We need the plate that joins one foot of a motion platform to a concrete floor. Measure from the machine's centre, y outward and x across.

A welded block stands on it. The block's base is 16 thick, reaches from y 1,245 to 1,620 and is up to 524 wide. It is held by M16 screws from above at (0, 1275), (±139, 1275), (±234, 1434) and (±234, 1585). Two tie beams land on top with M12 screws at (±272.3, 1360.4) and (±313.9, 1384.4). Two strips 46 wide lie along x = ±132, from y 1,030 to 1,244, with M12 screws at y 1,058 and 1,186.

Four M20 floor anchors go where you choose. Two more sit on a separate plate that starts at y 1,621. The six together resist 27 kN of lift. 36 a year.

All screws come from above and the underside lies on concrete, so there is no room for nuts. The plate itself must hold the threads. In 20 mm S355 a 35 mm M16 screw gets 19 mm of thread, 1.2 times its diameter.

The outline is laser-cut, and the threads are drilled and tapped in a jig. Wings reach x = ±360 to carry the anchors at ±297, where the 22 mm holes clear the block's base by 24 mm. One pair lies at y 1,160, ahead of the block, and one at 1,460, so both clear the tie beams.

If these four had to take all the lift, each would pull about 7 kN. The front pair is the worse, 195 mm from the nearest block screw. On a strip 100 mm wide that bends the plate to about 200 MPa, well under its yield point.

Toward the centre the plate narrows to a tongue 310 wide, just enough for the two strips. Corners are rounded by 5 to 15 mm.

The model, in build123d:

```python
"""Foot plate."""

from build123d import *

def both(*points): return [(side * x, y) for x, y in points for side in ((1, -1) if x else (1,))]


FOOT_T = 20
TONGUE_X, TONGUE_Y, WING_X, WING_Y0, WING_Y1, BASE_X, BASE_Y1 = 155, 1030, 360, 1115, 1545, 262, 1620
ANCHOR_D = 22  # for M20 floor anchors
WING_ANCHORS = both((297, 1160), (297, 1460))
BASE_BOLTS = both((0, 1275), (139, 1275), (234, 1434), (234, 1585))
RAIL_X = 132
RAIL_SCREWS_Y = (1058, 1186)
BEAM_RADIUS = 940
BEAM_BOLTS = both((1042, 24), (1042, -24))
THIRDS = [Rot(0, 0, 120 * k) for k in range(3)]
FLIP = Rot(180, 0, 0)
FOOT_BEAM_BOLTS = both(*[tuple((THIRDS[1] * Pos(x, y - BEAM_RADIUS)).position)[:2] for x, y in BEAM_BOLTS if x > 0])
HIGH = (Align.CENTER, Align.CENTER, Align.MAX)


def outline(*corners, plane=Plane.XY, edge=fillet):
    """A polygon; a corner's third number rounds or chamfers it."""
    points = [c[:2] for c in corners]
    turn = sum(a[0] * b[1] - a[1] * b[0] for a, b in zip(points, points[1:] + points[:1]))
    with BuildSketch(plane) as sketch:
        Polygon(*(points if turn > 0 else points[::-1]), align=None)
        for corner in corners:
            if len(corner) > 2:
                edge(sketch.vertices().sort_by_distance(corner[:2])[0], corner[2])
    return sketch.sketch


def symmetric(*corners, plane=Plane.XY):
    """An outline from its right half."""
    return outline(*corners, *[(-c[0], *c[1:]) for c in corners[::-1] if c[0]], plane=plane)


def holes(points, d, z, depth=None, up=False):
    """Holes from the face at z, downward or up."""
    with Locations(*[Pos(x, y, z) * (FLIP if up else Rot()) for x, y in points]):
        Cylinder(d / 2, depth or z, align=HIGH, mode=Mode.SUBTRACT)


with BuildPart() as part:
    extrude(symmetric((TONGUE_X, TONGUE_Y, 5), (TONGUE_X, WING_Y0, 5), (WING_X, WING_Y0, 15), (WING_X, WING_Y1, 15),
                      (BASE_X, WING_Y1, 5), (BASE_X, BASE_Y1, 15)), FOOT_T)
    holes(WING_ANCHORS, ANCHOR_D, FOOT_T)
    holes(BASE_BOLTS, 16, FOOT_T)
    holes(FOOT_BEAM_BOLTS + both(*[(RAIL_X, y) for y in RAIL_SCREWS_Y]), 12, FOOT_T)

result = part.part
```
